Upright spindle of a mechanical turns counter. A gear at its lower end drives it, and it turns the first figure drum. Datum: its lower end.

- Gear: 3 mm bore, from 0.8 to 6.2 mm, M2.5 set screw at 3.7. The gear is slid into mesh at assembly and must come off again.
- Lower bearing: a 3.0 mm reamed hole in ABS, 25.7 to 26.8.
- First drum: acetal, 2.9 mm bore, 26.8 to 30.6. It must turn with the spindle and hold it endwise.
- Four more drums and their carriers: 3.0 mm bores, free to turn, up to 48.3.
- Upper bearing: as the lower, 48.6 to 49.7.
- Torque under 0.02 N·m, hand speed, no lubricant.
- Dry indoor air. Yearly need: 1,000.

Every bore on this spindle is about 3 mm, so it is one plain diameter. Stainless wire is ground to 2.96 mm, which gives 0.04 in the bearings and the free drums. 303 cuts easily and needs no plating, which would alter that fit.

It is 50 mm long, so it passes the upper bearing by 0.3 and its chamfer stays out of the hole.

The first drum's 2.9 mm bore is 0.06 smaller than the spindle. A knurl under it adds grip, so neither pin nor glue is needed, and the drum locates the spindle endwise.

For the gear there is a flat 4 mm long, 1.2 from the axis and centred at 3.7. The set screw's mark stays below the round, so the gear still slides when the mesh is set. The length of the flat allows for that adjustment. Both ends have 0.3 mm chamfers.

CAD program (CadQuery, mm):

```python
"""Spindle. From the gear end at z = 0; the flat faces +y. The knurl under the first drum is not drawn: it stays within z = 27 to 30.4, clear of the bearing and the free drums."""

import cadquery as cq

AXIS_Z = 25.5  # height in the whole product of the shaft that drives the gear
FIT = 0.04  # running clearance, taken off the shafts
LEAD_IN = 0.3
FLAT_L = 4
GRUB_AT = 9.5
SPINDLE_BORE_D = 3
SPINDLE_D = SPINDLE_BORE_D - FIT
SPINDLE_L, SPINDLE_END_Z = 50, 31.3
SPINDLE_FLAT_AT = 1.2
SPINDLE_GRUB = AXIS_Z + GRUB_AT - SPINDLE_END_Z

flat = (
    cq.Workplane("XY")
    .box(SPINDLE_BORE_D, SPINDLE_BORE_D, FLAT_L, centered=(True, False, True))
    .translate((0, SPINDLE_FLAT_AT, SPINDLE_GRUB))
)

result = (
    cq.Workplane("XY")
    .circle(SPINDLE_D / 2)
    .extrude(SPINDLE_L)
    .edges("%CIRCLE")
    .chamfer(LEAD_IN)
    .cut(flat)
)
```
